Behind its main wheel, a hand-pushed pipe scanner rests on a roller with a soft sleeve on each half. The sleeves carry it on plate and centre it along a pipe.

Stations are in mm outward from the roller's middle.
- Core: 22 mm diameter from station 4 to 47, with ribs of 24 mm at both ends of that length.
- The roller's axis runs 15 mm above a flat floor.
- Along pipes from 50 mm diameter the roller must find the middle by itself, without a rib touching the pipe.
- The housing round it has a radius of 16.
- A parking brake presses a rounded heel 0.6 mm into the sleeve, near the outer end.
- Up to 40 N on the roller; wet and sometimes oily pipe; 0 to 40 °C.
- It must not creep on the core, and should be replaceable without glue.
- 300 a year.

To find a pipe's middle, the two sleeves together form a shallow vee. Each rises from 26 mm diameter at station 4 to 30 mm at station 14, a slope of 11.3°. A 50 mm pipe touches it at 25 x sin 11.3° = 4.9 mm from the middle, and its top stays 0.7 mm off the ribs. From station 14 outward the sleeve is a plain cylinder, which sits level on a floor.

The bore is 21.6 mm on the 22 mm core. This 2% stretch grips without glue, and the ribs keep the sleeve from walking sideways. To fit it, one stretches it by 11% over a rib.

Under the brake the rubber is 4.2 mm thick, so the heel's 0.6 mm is a dent of one seventh.

NBR stands oil. The sleeve is moulded round a core pin, and the mould parts at the foot of the outer chamfer, so the flash stays off the running face.

CAD program (build123d, mm):

```python
"""Tread."""

from build123d import *

ROLLER_R = 15
VEE_D, VEE_IN, VEE_OUT = 26, 4, 14  # the vee centres it along pipes from 50 mm
CORE_D = 22
TREAD_END = 47
TREAD_STRETCH = 0.4


def outline(points, round_by=0):
    with BuildSketch() as sketch:
        with BuildLine():
            Polyline(*points, close=True)
        make_face()
        if round_by:
            fillet(sketch.vertices(), round_by)
    return sketch.sketch


def spin(profile, mode=Mode.ADD):
    """Revolves (r, z) points about Z."""
    revolve(Plane.XZ * outline(profile), Axis.Z, mode=mode)


def shaft_end(r, z, way, edge=0.3):
    """A chamfered corner: along the round face toward z, then onto the end face. way: +1 at an upper end."""
    return [(r, z - way * edge), (r - edge, z)]


TREAD_BORE_R = (CORE_D - TREAD_STRETCH) / 2
TREAD = [(TREAD_BORE_R, VEE_IN), (VEE_D / 2, VEE_IN), (ROLLER_R, VEE_OUT), *shaft_end(ROLLER_R, TREAD_END, 1, 0.6), (TREAD_BORE_R, TREAD_END)]

with BuildPart() as tread:
    spin(TREAD)

result = tread.part
```
